A spring-loaded bolt is the second lock on a ride's shoulder hoop. This part holds it on the frame, one for each of three seats, 120 a year.

Datum is the bolt's axis, which runs level along a 40 mm square steel rail, a tube with 3 mm walls. The rail's underside lies 57 mm above the axis, and its rear face 5 mm ahead of it. The rail's edges are rounded by 5 mm. The bolt's body has an M24 × 1.5 thread, 25 mm long, and a 36 mm hexagon behind it. Its 16 mm pin comes out at the other side and enters a steel tongue 2 mm away.

A 100 kg rider at 2 g pushes the pin straight down with 16 kN. The pin must line up with the tongue's slot after the frame is welded, with 2.5 mm a side to spare. Keep it clear of the hoop's moving parts ahead of the rail.

The block hangs from the rail with 16 kN pulling down. A weld under the rail alone would take all of that in tension, and off its centre, so I let the block also rise behind it. It then bears on two flats of the rail, 30 mm each, one below and one at the back, and the back weld takes the pull in shear.

The bolt's thread sets the thickness: 25 mm S355 plate, cut by laser. The block is 44 mm wide at its foot and 49 mm at the bolt's axis, which leaves at least 10 mm of wall round the thread and a full seat for the 36 mm hexagon. The lower corners are rounded by 12 mm.

Welding would pull a finished thread out of line. The M24 × 1.5 hole is therefore tapped on the welded frame, in a jig that sits where the hoop's bearings will.

The part in FreeCAD (millimetres):

```python
"""Lock block. Z is the bolt's axis, from the tongue's side at 0 to the hexagon's; Y is up and X ahead."""

import FreeCAD as App
import Part
from FreeCAD import Vector

FLANGE_X = 290
TUBE = 40
TUBE_R = 5
ADAPTER_T = 25
BACK_X = FLANGE_X + ADAPTER_T + TUBE / 2
TOP_Y = 765
RAIL = Vector(BACK_X, TOP_Y - TUBE / 2, 0)
PILLOW_H = 23
PIVOT_Y = 668
SHOE_T = 12
PIVOT = Vector(BACK_X + TUBE / 2 + SHOE_T + PILLOW_H, PIVOT_Y, 0)
LOCK_R = 80
LOCK_T = 25
LOCK_THREAD = 24
LOCK_AT = PIVOT + Vector(-LOCK_R, 0, 0)


def lock_block_outline():
    """About the bolt's axis; it fits under the rail and behind it."""
    x, y, _ = RAIL - LOCK_AT + Vector(-TUBE / 2, -TUBE / 2, 0)
    points = [(-22, -22), (22, -22), (x + TUBE - TUBE_R, y), (x, y), (x, y + TUBE - TUBE_R), (x - 14, y + TUBE - TUBE_R), (-22, 22)]
    corners = [Vector(px, py, 0) for px, py in points]
    return Part.Face(Part.makePolygon(corners + corners[:1]))


part = lock_block_outline().extrude(Vector(0, 0, LOCK_T))

# upright edges at (-22, -22), (22, -22) and (-22, 22)
rounded = [
    e for e in part.Edges
    if abs(e.CenterOfMass.z - LOCK_T / 2) < 1e-3
    and abs(abs(e.CenterOfMass.x) - 22) < 1e-3
    and abs(abs(e.CenterOfMass.y) - 22) < 1e-3
]
part = part.makeFillet(12, rounded)

# the thread goes right through, at its nominal diameter
part = part.cut(Part.makeCylinder(LOCK_THREAD / 2, LOCK_T + 2, Vector(0, 0, -1)))

result = part
Part.show(result)
```
